Each of a robot's three slides finds its home position when a flag on the slider enters a slotted optical sensor. One flag design must serve all three slides. Datum: the slot's middle plane (x), the slider's end face (y, sensor on the minus side), the rail's seat (z).

- Sensor: slot 5 mm wide, floor at z 8, arms up to z 17.5; light beam at y −20 in the home position.
- Slider: two M3 threads in its end face at x −5.5 and −11.5, z 21.
- On one of the slides, a table rests on the slider at z 26 and reaches 10 mm out over the end face. The ball nut's flange, 10 mm thick, lies on the same face from x −14.5 away from the slot, and can shift 0.25 mm sideways until its screws are tightened.
- The slider can run 3 mm past home; nothing may touch.
- Slides reach 1,000 mm/s; oil mist and flux fumes are about.
- 1,200 a year.

A blade and a foot at right angles do the job, so this is one laser-cut strip with one bend. I take 1 mm stainless 304: it blocks the light fully, needs no coating that could flake into the sensor, and leaves 2 mm of air on each side in the slot.

The blade reaches to y −22, 2 mm past the beam, so the signal is certain at home. Its lower edge is at z 11.5, which puts it 6 mm down between the arms and 3.5 mm above the slot's floor.

The foot lies flat on the slider and extends to x −13.9, far enough for both screws. Two screws keep it from turning. Their 3.2 mm holes stay clear of the bend, whose inner radius equals the sheet's thickness. Foot and blade share one height, 13.5 mm, so the blank is a plain rectangle. Turned half round, the same piece serves a sensor on the other side.

The slide with the table sets two of the sizes. The upper edge is at z 25, 1 mm below the table. At z 26 it would have no gap: the holes' play lets the flag sit 0.1 mm high, and it would then hold the table off the slider.

The other size is the foot's length. The ball nut's flange may need 0.25 mm to find its screw's line, and a foot to x −14.4 would leave it only 0.1 mm. A shorter foot alone isn't enough: with the threads at x −5.5 and −11.5, the outer screw's button head, 5.7 mm across, would end 0.15 mm from the flange. I therefore ask the sliders' designer to move both threads 0.5 mm toward the blade on all three sliders, to x −5 and −11. The flag's holes are drawn to suit, so it fits only sliders with the moved threads. The foot then ends 0.6 mm from the flange, and 0.25 mm is left when the flange has shifted fully and the holes' play brings the foot 0.1 mm nearer.

The model, in CadQuery:

```python
"""Sensor flag."""

import cadquery as cq

FLAG_T, FLAG_L, FLAG_FOOT, FLAG_LOW, FLAG_HIGH, FLAG_HOLE_W = 1, 22, 13.9, 11.5, 25, 21
FLAG_HOLES = (-5, -11)  # the sliders' threads move here, clear of the ball nut's flange
PCB_HOLE = 3.2


def make_sensor_flag():
    right, left = FLAG_T / 2, -FLAG_T / 2
    bend = 2 * FLAG_T  # outer radius; the inner one is FLAG_T
    flag = (
        cq.Workplane("XY", origin=(0, 0, FLAG_LOW))
        .moveTo(right, -FLAG_L)
        .lineTo(right, -bend)
        .tangentArcPoint((right - bend, 0), relative=False)
        .lineTo(-FLAG_FOOT, 0)
        .lineTo(-FLAG_FOOT, -FLAG_T)
        .lineTo(right - bend, -FLAG_T)
        .tangentArcPoint((left, -bend), relative=False)
        .lineTo(left, -FLAG_L)
        .close()
        .extrude(FLAG_HIGH - FLAG_LOW)
    )
    holes = (
        cq.Workplane("XZ")
        .pushPoints([(u, FLAG_HOLE_W) for u in FLAG_HOLES])
        .circle(PCB_HOLE / 2)
        .extrude(FLAG_T)
    )
    return flag.cut(holes)


result = make_sensor_flag()
```
